This is the upper half of a control pod on a hand truck's grip. Measure x along the grip from the pod's middle, y away from the grip, and z up from the grip's axis, where the lower half meets it.
- The grip is a 22 mm tube, with 95 mm free between foam sleeves.
- From below come two 3.9 mm tapping screws through the tube at x ±32, and 2.9 mm ones at (-35, 49), (0, 40) and (35, 49).
- Four round rubber keys, 11 mm across at the mat and narrowing outward by 4 degrees a side, stand at x ±7 and ±21, y 24.5, on a mat 7.45 mm deep that must be squeezed to seal.
- Their board, 74 × 20 × 1.6, has its underside at z 13.2 and screws at x ±33.
- A display of 40 × 12 looks out of the far end at z 10.5, with screws 24.5 to each side.
- It gets knocked against door frames. 2,000 a year.

Bosses, a curved saddle and several openings in one thin shell point to injection moulding. PC-ABS takes the knocks. Walls are 2.5 mm, and the outside has 2 degrees of draft.

The split through the tube's axis gives this half a half-round saddle, so the two clamp screws pull it down on the tube. The shell is 92 mm wide, its saddle's ends about 94, which fits between the sleeves.

The roof's inside is at z 21.5 and the board's top at 14.8. That leaves 6.7 mm for a mat 7.45 mm deep, so it is squeezed by 0.75 mm. Two bosses from the roof stop the board at that height, however hard its screws are driven.

The key holes have 0.35 mm of play all round at the inner face, where it is least. All bosses hang from the roof and release with the core. Only the display's window and its screw holes lie across the draw, and one slide forms them.

The model, in FreeCAD:

```python
"""Pod front."""

import math
import FreeCAD as App
import Part
from FreeCAD import Vector

SIDES = -1, 1
MOULD_DRAFT = 1
BOARD_T = 1.6
TUBE_D = 22
POD_HALF, POD_REACH, POD_FRONT, POD_BARREL, POD_WALL = 46, 60, 24, 18, 2.5
POD_TUBE_SCREWS, POD_SCREWS = [(-32, 0), (32, 0)], [(-35, 49), (0, 40), (35, 49)]
KEYS = (-21, -7, 7, 21)
KEY_ROW = 24.5
KEY_D = 11
POD_BOARD_SCREW = 33
POD_BOARD_Z = 13.2
WINDOW, WINDOW_Z, WINDOW_SCREW = (40, 12), 10.5, 24.5
U = Vector(1, 0, 0)


def tan(angle):
    return math.tan(math.radians(angle))


def outline(points, z=0):
    """A closed wire through corners (x, y) or (x, y, radius)."""
    corners = [Vector(p[0], p[1], z) for p in points]
    edges, start, last = [], None, None
    for i, corner in enumerate(corners):
        first = end = corner
        arc = None
        if len(points[i]) > 2:
            radius = points[i][2]
            before = (corners[i - 1] - corner).normalize()
            after = (corners[(i + 1) % len(corners)] - corner).normalize()
            half_angle = before.getAngle(after) / 2
            first = corner + before * (radius / math.tan(half_angle))
            end = corner + after * (radius / math.tan(half_angle))
            middle = corner + (before + after).normalize() * (radius / math.sin(half_angle) - radius)
            arc = Part.Arc(first, middle, end).toShape()
        if last is None:
            start = first
        else:
            edges.append(Part.LineSegment(last, first).toShape())
        if arc:
            edges.append(arc)
        last = end
    edges.append(Part.LineSegment(last, start).toShape())
    return Part.Wire(edges)


def drafted_block(half, y0, y1, radius, height, draft):
    """A block with round corners that narrows upward from z = 0."""
    wires = []
    for z in (0, height):
        d = z * tan(draft)
        x, low, high, r = half - d, y0 + d, y1 - d, radius - d
        wires.append(outline([(-x, low, r), (x, low, r), (x, high, r), (-x, high, r)], z))
    return Part.makeLoft(wires, True, True)


def peg(x, y, z0, z1, r, draft=MOULD_DRAFT):
    """A drafted boss or core pin of radius r at z0 that narrows toward z1."""
    return Part.makeCone(r, r - abs(z1 - z0) * tan(draft), abs(z1 - z0), Vector(x, y, z0), Vector(0, 0, z1 - z0))


POD_DRAFT = 2


def pod_body(inset=0):
    """The front half, solid."""
    high, half, r = POD_FRONT - inset, POD_HALF - inset, POD_BARREL - inset
    body = drafted_block(half, inset - 13, POD_REACH - inset, 10 - inset, high, POD_DRAFT)
    body = body.makeFillet(5.5 - inset, [e for e in body.Edges if e.CenterOfMass.z > high - 0.01])
    barrel = [(half + 1.2, 0), (half + 0.6, r, 3.2 - inset), (-half - 0.6, r, 3.2 - inset), (-half - 1.2, 0)]
    return body.fuse(Part.Face(outline(barrel)).revolve(Vector(0, 0, 0), U, 180)).removeSplitter()


def pod_window():
    """The display's window and its two screw holes, which a slide forms."""
    depth = POD_WALL + 2
    half, high = (WINDOW[0] + 0.6) / 2, (WINDOW[1] + 0.6) / 2
    window = Part.makeCompound([
        drafted_block(half, -high, high, 1.5, depth, MOULD_DRAFT),
        *[peg(x, 0, 0, depth, 1.25) for x in (-WINDOW_SCREW, WINDOW_SCREW)],
    ])
    window.Placement = App.Placement(Vector(0, POD_REACH + 1, WINDOW_Z), App.Rotation(U, 90))
    return window


def pod_tube():
    return Part.makeCylinder(TUBE_D / 2, 4 * POD_HALF, Vector(-2 * POD_HALF, 0, 0), U)


roof = POD_FRONT - POD_WALL
part = pod_body().cut(pod_body(POD_WALL))
bosses = [*[(x, y, TUBE_D / 2 - 2, 4.2, 1.6) for x, y in POD_TUBE_SCREWS], *[(x, y, 0, 3.3, 1.2) for x, y in POD_SCREWS],
          *[(s * POD_BOARD_SCREW, KEY_ROW, POD_BOARD_Z + BOARD_T, 3, 1.2) for s in SIDES]]
part = part.fuse([peg(x, y, roof + 0.5, z, r) for x, y, z, r, _ in bosses]).removeSplitter()
part = part.cut([peg(x, y, z, roof + 0.5, pilot, 0.5) for x, y, z, _, pilot in bosses])
part = part.cut([pod_tube(), *pod_window().Solids, *[peg(x, KEY_ROW, roof, POD_FRONT + 1, KEY_D / 2 + 0.35, 2) for x in KEYS]])

result = part.removeSplitter()
Part.show(result)
```
